Hidden in each arm of a towel shelf, this part ties the arm to the wall. Datum: middle of the arm's top edge at the wall; mm.

- Wall: two 4.5 pan-head screws, heads 9 × 3, 13 each side, 8 down; hole heights may differ by 1.5 along the wall, and a pair's spacing may be 0.5 out.
- Arm pocket: 44 wide, 32 deep, 2.4 to 14.4 down, corners R1.5, sides closing 1°. The arm rests on 5 wide lands at its top corners; between them the roof is 1.6 down.
- Below: two pockets 17 wide, 7 deep, centred 13.5 each side, reaching 30 down, with a boss between.
- Steel lock plate 12 × 8.5 × 2, flat, centred 4.35 out, underside 12.8 down. An M5 screw from below thrusts it 500 N up and 500 N outwards.

The arm needs 1 of side play each way and slides on blind. Load: 75 N down, 10 N m. Damp. 40,000 a year.

Damp, 40,000 a year and a shape full of reliefs point to injection moulding, in PA6 with 30% glass. Everything opens towards the wall or away from it, so two mould halves do without slides.

The nose is 42 mm wide and 30 mm long, with its tip tapered 1.5 mm so that the arm finds it blind. Its shoulders take the arm's lands. A band between them adds 0.6 mm over the screw heads, where the arches leave only 0.9 mm, and still clears the pocket's roof.

Two legs, 4.5 mm thick, reach 29 mm down the wall. That gives the screws a 21 mm lever: 10 N m / (2 × 21 mm) = 240 N each. The M5 screw's 500 N outwards, 16 mm above the legs' feet, pulls on them too and adds up to 500 N × 16 mm / (2 × 21 mm) = 190 N: 430 N each in all. The gap between the legs clears the boss.

The screw slots are 5.5 × 7 mm, for levelling. The lock plate presses into a T-slot 11.9 mm wide, open to the wall, which shuts it in. A floor and a 3 mm web above it back the thrust.

The model, in CadQuery:

```python
"""Wall bracket."""

import math

import cadquery as cq

BAR_H = 16
DRAFT = 0.5  # in the opening, the arches, the screw slots and the T-slot
CORE_DRAFT = 1
CORE_R, INSIDE_R = 1.5, 0.8  # corners and floors of cored hollows
ARM_H = BAR_H
HEEL_T = 9
POCKET_W = 44
POCKET_WALL = 1.6
POCKET_R = 1.5
LAND_W, LAND_DROP = 5, 2.4  # along the pocket's top corners, where the arm rests on the bracket
HEEL_BOSS = 10
PLAY = 0.3  # under the bracket's nose
M5 = 5
WALL_HOLE_PITCH, WALL_HOLE_DROP = 26, 8
BRACKET_L, BRACKET_H, BRACKET_BASE, BRACKET_R = 30, 29, 4.5, 1.5
SIDE_PLAY = 1  # on each side of the bracket in its pocket
LEAD_IN, LEAD_IN_L = 1.5, 4  # taper round the nose's tip
BAND_L, BAND_H, BAND_SLOPE = 22, 0.6, 45
ARCH_W, ARCH_D = 10, 9.4
SLOT_D, ADJUST = 5.5, 1.5  # both slots run down from the screw line, to level the bracket
OPENING_W, OPENING_H, OPENING_DROP = 12, 5, 8
WEB_T, WEB_L = 3, 7  # in the opening, over the lock plate
PLATE_W = 12
PLATE_L = 8.5
PLATE_T = 2
PLATE_LIP, PLATE_GRIP = 1.3, 0.1  # the bracket's lips under the plate, and the interference on its width
LOCK_DRAW = 0.15  # the lock plate sits this much nearer the wall than the set screw's axis, so that the screw's cone draws the arm in
WALL_HOLES = [(x, -WALL_HOLE_DROP) for x in (-WALL_HOLE_PITCH / 2, WALL_HOLE_PITCH / 2)]
LEG_POCKET_W = (POCKET_W - HEEL_BOSS) / 2
LEGS = [(side * (POCKET_W - LEG_POCKET_W) / 2, -WALL_HOLE_DROP) for side in (-1, 1)]
BRACKET_W, LEG_W = POCKET_W - 2 * SIDE_PLAY, LEG_POCKET_W - 2 * SIDE_PLAY
BAND_W = BRACKET_W - 2 * LAND_W
NOSE_Z = POCKET_WALL + PLAY - ARM_H
LOCK_Y = -HEEL_T / 2
PLATE_Y, PLATE_Z = LOCK_Y + LOCK_DRAW, NOSE_Z + PLATE_LIP
THROAT_W, THROAT_L = M5 + 2 * SIDE_PLAY, PLATE_L / 2 - PLATE_Y


def rounded(centres, width, height, radius):
    """A sketch of equal rectangles with rounded corners."""
    return cq.Sketch().push(centres).rect(width, height).reset().vertices().fillet(radius)


# Two legs down the wall, with a radius where they meet the nose
leg_h = BRACKET_H - WALL_HOLE_DROP
legs = (
    cq.Workplane("XZ")
    .placeSketch(rounded([(x, z - leg_h / 2) for x, z in LEGS], LEG_W, leg_h, INSIDE_R))
    .extrude(BRACKET_BASE + BRACKET_R, taper=CORE_DRAFT)
)
below_nose = (
    cq.Workplane("YZ")
    .placeSketch(
        rounded(
            [(-BRACKET_BASE - BRACKET_L / 2, NOSE_Z - BRACKET_H / 2)],
            BRACKET_L,
            BRACKET_H,
            BRACKET_R,
        )
    )
    .extrude(BRACKET_W, both=True)
)
bracket = legs.cut(below_nose)

# Nose, tapered at the tip and rounded like the pocket's corners, with a shoulder on each side of its band
lead_in_angle = math.degrees(math.atan(math.tan(math.radians(CORE_DRAFT)) + LEAD_IN / LEAD_IN_L))
nose = (
    cq.Workplane("XZ")
    .center(0, (NOSE_Z - LAND_DROP) / 2)
    .rect(BRACKET_W, -LAND_DROP - NOSE_Z)
    .extrude(BRACKET_L - LEAD_IN_L, taper=CORE_DRAFT)
    .faces("<Y")
    .wires()
    .toPending()
    .extrude(LEAD_IN_L, taper=lead_in_angle)
)
nose = nose.edges().filter(lambda e: e.BoundingBox().ylen > 1).fillet(POCKET_R)
band_top_w = BAND_W - 2 * BAND_H / math.tan(math.radians(BAND_SLOPE))
band = (
    cq.Workplane("XZ")
    .polyline(
        [
            (-BAND_W / 2, -LAND_DROP - POCKET_WALL),
            (BAND_W / 2, -LAND_DROP - POCKET_WALL),
            (BAND_W / 2, -LAND_DROP),
            (band_top_w / 2, -LAND_DROP + BAND_H),
            (-band_top_w / 2, -LAND_DROP + BAND_H),
            (-BAND_W / 2, -LAND_DROP),
        ]
    )
    .close()
    .extrude(BAND_L, taper=CORE_DRAFT)
)
bracket = bracket.union(nose).union(band)

# Cored opening, with a floor and a web that back the lock plate
base = cq.Workplane("XZ", origin=(0, -BRACKET_BASE, 0))
opening = (
    base.placeSketch(rounded([(0, -OPENING_DROP)], OPENING_W, OPENING_H, CORE_R))
    .extrude(BRACKET_L, taper=-DRAFT)
    .faces(">Y")
    .edges()
    .fillet(INSIDE_R)
)
web = base.center(0, -OPENING_DROP).rect(WEB_T, OPENING_H + WEB_T).extrude(WEB_L, taper=CORE_DRAFT)
floor = (
    base.center(0, -OPENING_DROP - OPENING_H / 2)
    .rect(OPENING_W + WEB_T, OPENING_H)
    .extrude(WEB_L, taper=CORE_DRAFT)
)
bracket = bracket.cut(opening).union(web.union(floor))

# An arch for each screw's head, open above beyond the band, and the slots
arches = base.placeSketch(
    rounded(
        [(x, z + ARCH_D / 2 - BRACKET_H / 2) for x, z in WALL_HOLES],
        ARCH_W,
        BRACKET_H,
        ARCH_D / 2,
    )
).extrude(BRACKET_L, taper=-DRAFT)
above = (
    cq.Workplane("XZ", origin=(0, -BAND_L, 0))
    .pushPoints(WALL_HOLES)
    .rect(ARCH_D, ARM_H)
    .extrude(BRACKET_L, taper=-DRAFT)
)
slots = (
    cq.Workplane("XZ")
    .pushPoints([(x, z - ADJUST / 2) for x, z in WALL_HOLES])
    .slot2D(ADJUST + SLOT_D, SLOT_D, 90)
    .extrude(BRACKET_BASE, taper=-DRAFT)
)
bracket = bracket.cut(arches).cut(above).cut(slots)

# T-slot, open to the wall: its straight sides grip the lock plate, and the set screw rises between its lips
wider = -PLATE_Y * math.tan(math.radians(DRAFT))  # at the wall
narrower = (THROAT_L + PLATE_Y) * math.tan(math.radians(DRAFT))  # at the slot's end
plate_slot = (
    cq.Workplane("YZ")
    .polyline(
        [
            (0, PLATE_Z - wider),
            (0, PLATE_Z + PLATE_T + wider),
            (-THROAT_L, PLATE_Z + PLATE_T - narrower),
            (-THROAT_L, PLATE_Z + narrower),
        ]
    )
    .close()
    .extrude((PLATE_W - PLATE_GRIP) / 2, both=True)
)
throat = (
    cq.Workplane("XY", origin=(0, 0, PLATE_Z - PLATE_T))
    .polyline(
        [
            (-THROAT_W / 2 - wider, 0),
            (THROAT_W / 2 + wider, 0),
            (THROAT_W / 2 - narrower, -THROAT_L),
            (-THROAT_W / 2 + narrower, -THROAT_L),
        ]
    )
    .close()
    .extrude(1.5 * PLATE_T)
)
result = bracket.cut(plate_slot.union(throat))
```
